A loudspeaker in a waiter robot's belly has to stand close behind the sound holes in the shell, but be held by the mast behind it. Measured from the mast's front face and its lower screw, the mast offers two M6 threads at 0 and 16 mm up; the speaker's centre is 72 mm up, and the back of its flange is 42 mm ahead. The speaker is 66 mm square, needs a 61 mm cut-out, reaches 33 mm back from the flange and has M3 screws at 53 mm pitch, driven from the front with no room for a nut key behind. The shell's wall is about 10 mm ahead of the flange. The speaker weighs under 150 g, and 200 robots are built a year.

The load is trifling, so the geometry decides: the bracket must step forward from the mast. One strip of 2 mm S235, laser-cut, bent twice and zinc plated, makes that step.

Its foot lies on the mast, with two 6.6 mm holes 16 mm apart. A shelf takes the upright plate forward until its front is 42 mm from the mast. Behind the 33 mm deep speaker 9 mm of air then remains.

The strip is 74 mm wide throughout, which leaves 6.5 mm of steel on each side of the 61 mm cut-out. The shelf runs below the speaker, so the magnet and the terminals stay free.

The four 4.3 mm holes at 53 mm pitch are drilled for M3 clinch nuts. These stay in the plate, so the speaker can be screwed on from the front alone. The usual M3 nut has a shank of up to 4.22 mm and asks for a hole of 4.25 to 4.33 mm, so 4.2 mm would be 0.05 mm too small. The holes must keep within these limits after plating, before the nuts are pressed in.

The part in FreeCAD (millimetres):

```python
"""Speaker bracket. x runs up the mast from the foot's lower end, 8 mm below the lower screw; z runs forward from the mast's front face.
GRILLE_Z and SPEAKER_SCREWS are heights above the floor."""

import FreeCAD as App
import Part
from FreeCAD import Vector

SIDES = (1, -1)  # the robot's left, then its right
CLEAR = {3: 3.4, 4: 4.5, 5: 5.5, 6: 6.6, 8: 9, 10: 10.6}  # clearance holes
GRILLE_Z = 872
SHEET_T = 2
BEAM = (20, 40)
MAST = 30
MAST_HEAD_T = 6
MAST_Y = -(MAST + BEAM[0]) / 2 - MAST_HEAD_T
CLINCH_HOLE = 4.3  # for M3 clinch nuts: 4.25 to 4.33 after plating
SPEAKER_Y, SPEAKER_SCREWS = -88, (800, 816)


def grid(dx, dy):
    return [(sx * dx / 2, sy * dy / 2) for sx in SIDES for sy in SIDES]


def fillet_bends(shape, radius, corners):
    """Round the edges across the width at the given x, z corners."""
    points = [Vector(x, 0, z) for x, z in corners]
    edges = [e for e in shape.Edges if any(e.CenterOfMass.distanceToPoint(p) < 1e-4 for p in points)]
    return shape.makeFillet(radius, edges)


SPEAKER_FOOT = SPEAKER_SCREWS[0] - 8
SPEAKER_REACH = MAST_Y - MAST / 2 - SPEAKER_Y - SHEET_T
SPEAKER_BEND = 36  # underside's sharp corners, along x
SPEAKER_TOP = GRILLE_Z + 38 - SPEAKER_FOOT

SPEAKER_W = 66  # frame's width, both ways
SPEAKER_CUT = 61  # cut-out
SPEAKER_PITCH = 53  # between the screw holes, both ways

# The side view, extruded across the width
width = SPEAKER_W + 8
side = [
    (0, 0),
    (SPEAKER_BEND, 0),
    (SPEAKER_BEND, SPEAKER_REACH),
    (SPEAKER_TOP, SPEAKER_REACH),
    (SPEAKER_TOP, SPEAKER_REACH + SHEET_T),
    (SPEAKER_BEND - SHEET_T, SPEAKER_REACH + SHEET_T),
    (SPEAKER_BEND - SHEET_T, SHEET_T),
    (0, SHEET_T),
]
profile = Part.makePolygon([Vector(x, -width / 2, z) for x, z in side + side[:1]])
bracket = Part.Face(profile).extrude(Vector(0, width, 0))

# Bends: inner radius SHEET_T, outer radius twice that
bracket = fillet_bends(bracket, 2 * SHEET_T, [side[1], side[5]])
bracket = fillet_bends(bracket, SHEET_T, [side[2], side[6]])

middle = GRILLE_Z - SPEAKER_FOOT
holes = [Part.makeCylinder(CLEAR[6] / 2, SHEET_T, Vector(z - SPEAKER_FOOT, 0, 0)) for z in SPEAKER_SCREWS]
holes.append(Part.makeCylinder(SPEAKER_CUT / 2, SHEET_T, Vector(middle, 0, SPEAKER_REACH)))
for x, y in grid(SPEAKER_PITCH, SPEAKER_PITCH):
    holes.append(Part.makeCylinder(CLINCH_HOLE / 2, SHEET_T, Vector(middle + x, y, SPEAKER_REACH)))

result = bracket.cut(holes)
Part.show(result)
```
